Design the blade for a drone's clockwise rotors, as seen from above. Two blades make one propeller, and the swept disc is 105 mm across.

Each blade swings freely on a 3.2 mm post, 6 mm from the rotor's axis, between two plates 1.95 mm apart. A boss of 5.2 mm stands on the axis. When the drone is packed, the blade folds back over the arm, whose top lies 1.8 mm below the lower plate's upper face; the rotor can sink by a further 0.2 mm, and the blade must not catch.

At full throttle the rotor does 8,700 rpm, takes 3.8 mN m and each blade lifts 0.2 N. Blades will strike furniture and fingers, so sharp edges are out. We use 800,000 of this hand a year, spares not counted.

A blade that hits things should bend and not snap, so I mould it in polypropylene. Its eye is 6.4 mm across and 1.8 thick, with a 3.4 mm bore that turns freely on the post and clears the centre boss by 0.2 mm.

From the pivot the blade reaches 46.5 mm, to the edge of the disc. It is widest 15 mm out, 12.2 mm in plan, and pitched at 22 degrees there. Toward the tip, where the air arrives faster, the angle falls to 12 degrees and the width to 2.8 mm, before the tip is rounded. Thickness goes from 1.6 to 0.9 mm, and the edges are at least 0.7 mm high, so that they're no knives. Height alone doesn't make them blunt: cut square, they would have corners as keen as 62 degrees under the trailing edge, and the tip would be square too. So I round the corners along both edges and round the tip's end face to 0.25 mm, and round the tip's two corners in plan over its last 1 mm.

Twisted about its middle, the trailing edge would hang too low when folded. I raise the blade in step with its twist, so the rounded edge ends 0.9 mm below the eye and clears the arm by 0.9 mm before play.

CAD program (build123d, mm):

```python
"""Blade B. Turns clockwise."""

import math
from bisect import bisect
from functools import cache
from build123d import *

ROTOR_R = 52.5
PLAY = 0.2
PIVOT_X = 6
PIVOT_D = 3.2
EYE_D = 6.4
EYE_H = 1.8
BLADE_EDGE = 0.7
BLADE_LIFT = 0.35
EDGE_R = 0.25  # rounds the corners along both edges, and round the tip's end face
TIP_ROUND = 1  # the tip's corners are rounded in plan over this length
BLADE = [  # from the pivot: x, leading edge, trailing edge, pitch angle, thickness
    (1, 2.9, -2.9, 0, 1.6), (5, 3.1, -3.1, 0, 1.6), (9, 4.2, -4.8, 17, 1.4), (15, 5.2, -7, 22, 1.3), (23, 5, -7, 21, 1.2),
    (33, 4.2, -5.6, 16.5, 1), (42, 3, -3.6, 13, 0.9), (ROTOR_R - PIVOT_X, 1.2, -1.6, 12, 0.9)]
CUT = Mode.SUBTRACT
UP = (Align.CENTER, Align.CENTER, Align.MIN)
SIDES = (1, -1)


def slope(degrees):
    return math.tan(math.radians(degrees))


def between(rows, s):
    """The row at s, on curves that pass through the given rows and never overshoot them."""
    k = min(max(bisect([r[0] for r in rows], s) - 1, 0), len(rows) - 2)
    rates = [[(v - u) / (b[0] - a[0]) for u, v in zip(a, b)] for a, b in zip(rows, rows[1:])]
    slopes = [rates[0], *([2 * p * q / (p + q) if p * q > 0 else 0 for p, q in zip(a, b)] for a, b in zip(rates, rates[1:])), rates[-1]]
    h = rows[k + 1][0] - rows[k][0]
    t = (s - rows[k][0]) / h
    return [(1 + 2 * t) * (1 - t) ** 2 * a + t * (1 - t) ** 2 * h * p + t * t * (3 - 2 * t) * b + t * t * (t - 1) * h * q
            for a, b, p, q in zip(rows[k], rows[k + 1], slopes[k], slopes[k + 1])]


def steps(first, last, count):
    return [first + (last - first) * k / (count - 1) for k in range(count)]


def blade_spots(x):
    """Trailing edge, middle of the camber line and leading edge of the blade at x, and its thickness."""
    _, lead, trail, pitch, thick = between(BLADE, x)
    rise, camber = (lead - trail) / 2 * slope(pitch), (lead - trail) * pitch / 400
    middle = EYE_H / 2 + BLADE_LIFT * rise
    return Vector(x, trail, middle - rise), Vector(x, (lead + trail) / 2, middle + camber), Vector(x, lead, middle + rise), thick


def drawn_in(r, back):
    """How far a round of that radius draws a side in, so far back from the tip."""
    return r - math.sqrt(r ** 2 - max(r - back, 0) ** 2)


@cache
def blade_body():
    sections, tip = [], BLADE[-1][0]
    for x in steps(BLADE[0][0], tip - TIP_ROUND, 35) + [tip - TIP_ROUND * (1 - math.sin(math.radians(turn))) for turn in range(15, 91, 15)]:
        trail, middle, lead, thick = blade_spots(x)
        back = tip - x + 0.01  # the rounds stop just short of lying flat in the end face
        less = drawn_in(EDGE_R, back)
        land = Vector(0, 0, max(BLADE_EDGE, 2 * thick - 1.9) / 2 - less)
        inward = (lead - trail) * (drawn_in(TIP_ROUND, back) / (lead - trail).Y)
        trail, lead, thick = trail + inward, lead - inward, thick - 2 * less
        top, under = ((middle + Vector(0, 0, s * thick / 2)) * 2 - (trail + lead) / 2 - land * s for s in SIDES)  # the curves' middle poles
        corners, arcs, ends = [trail - land, trail + land, top, lead + land, lead - land, under], [], []
        for k in (0, 1, 3, 4):
            here = corners[k]
            m, n = ((corners[j % 6] - here).normalized() for j in (k - 1, k + 1))
            leg = (EDGE_R - less) / slope(m.get_angle(n) / 2)
            first, last = here + m * leg, here + n * leg
            arcs.append(Edge.make_tangent_arc(first, here - first, last))
            ends += [first, last]
        links = [Edge.make_line(ends[1], ends[2]), Edge.make_bezier(ends[3], top, ends[4]), Edge.make_line(ends[5], ends[6]), Edge.make_bezier(ends[7], under, ends[0])]
        sections.append(Wire([edge for pair in zip(arcs, links) for edge in pair]))
    return Solid.make_loft(sections)


def make_blade_a():
    """Turns counterclockwise, seen from above."""
    with BuildPart() as blade:
        Cylinder(EYE_D / 2, EYE_H, align=UP)
        add(blade_body())
        Cylinder((PIVOT_D + PLAY) / 2, EYE_H, align=UP, mode=CUT)
    return blade.part


with BuildPart() as blade:
    add(make_blade_a())
    mirror(about=Plane.XZ, mode=Mode.REPLACE)

result = blade.part
```
